A robot's wiring rises through a fixed vertical steel tube while the arm above turns 165° each way. The wires twist inside the tube and must not chafe on it or on its ends.

- Tube: bore 40 mm, length 143 mm, both ends square.
- One piece enters from each end; the two are identical and together cover the bore.
- Below the tube's lower end is a recess 50.5 mm across and 4.25 mm deep, then a 46 mm hole. The tube closes the recess from above.
- The upper end is open.
- Leave at least 30 mm free for the greased wires.
- 0 to 40 °C. Neither piece may drop out or work loose.
- 800 a year.

Greased wires slide well on acetal, and at 800 a year I turn it from tube without tooling.

Each bush is 71 mm long below its rim, so two of them fill the 143 mm tube with 1 mm to spare. The outside is 40.08 mm for a light press, and the 35 mm bore leaves a wall of about 2.5 mm.

The press can't be trusted in the cold. Acetal shrinks about 0.0001 per degree more than steel, so 20 °C of cooling takes 0.08 mm off 40 mm, which is the whole interference. The rim, 50 mm across and 4 mm thick, therefore does the holding. At the top the bush hangs on it. At the bottom it is captive in the recess, with 0.25 mm of play.

The rim can't keep the top bush from working loose upward: with the press gone, only its own 33 g would hold it down against the drag of the twisting wires. The outside therefore has a groove 3 mm wide and 1 mm deep, 10 mm below the rim, which leaves 1.5 mm of wall. Filled with epoxy just before the top bush is pressed in, the groove holds a ring that sticks to the degreased steel and locks the acetal, to which glue alone hardly sticks. Even if the acetal has already crept until the press is gone, 20 °C of cooling draws it only 0.04 mm a side off the steel, so the ring still reaches 0.96 mm into the groove. In the bottom bush the groove stays empty.

Wires bend most where they leave the tube, so the mouth flares from 35 to 43 mm through the rim. The other end is chamfered outside to start the press.

CAD program (CadQuery, mm):

```python
"""J1 liner."""

import cadquery as cq

TUBE_SEAT = 187
J1_TUBE_BORE = 40
J1_TUBE_TOP = 330
LINER_BORE, LINER_RIM, LINER_PROUD = 35, 50, 4  # two acetal bushes line that tube and stand out of its ends
LINER_LOCK = (10, 3, 1)  # groove for the ring of epoxy that locks the top bush: distance below the rim, width, depth


def j1_liner_profile():
    r, bore, rim, top, end = J1_TUBE_BORE / 2 + 0.04, LINER_BORE / 2, LINER_RIM / 2, LINER_PROUD, (TUBE_SEAT - J1_TUBE_TOP) / 2 + 0.5
    below, wide, deep = LINER_LOCK
    lock = [(r, -below - wide), (r - deep, -below - wide), (r - deep, -below), (r, -below)]
    return [(bore + 0.8, end), (r - 0.5, end), (r, end + 2), *lock, (r, 0), (rim, 0), (rim, top - 1), (rim - 1, top), (bore + 4, top), (bore + 2, top - 2), (bore, -3), (bore, end + 4)]


def make_j1_liner():
    return cq.Workplane("XZ").polyline(j1_liner_profile()).close().revolve(360, (0, 0), (0, 1))


result = make_j1_liner()
```
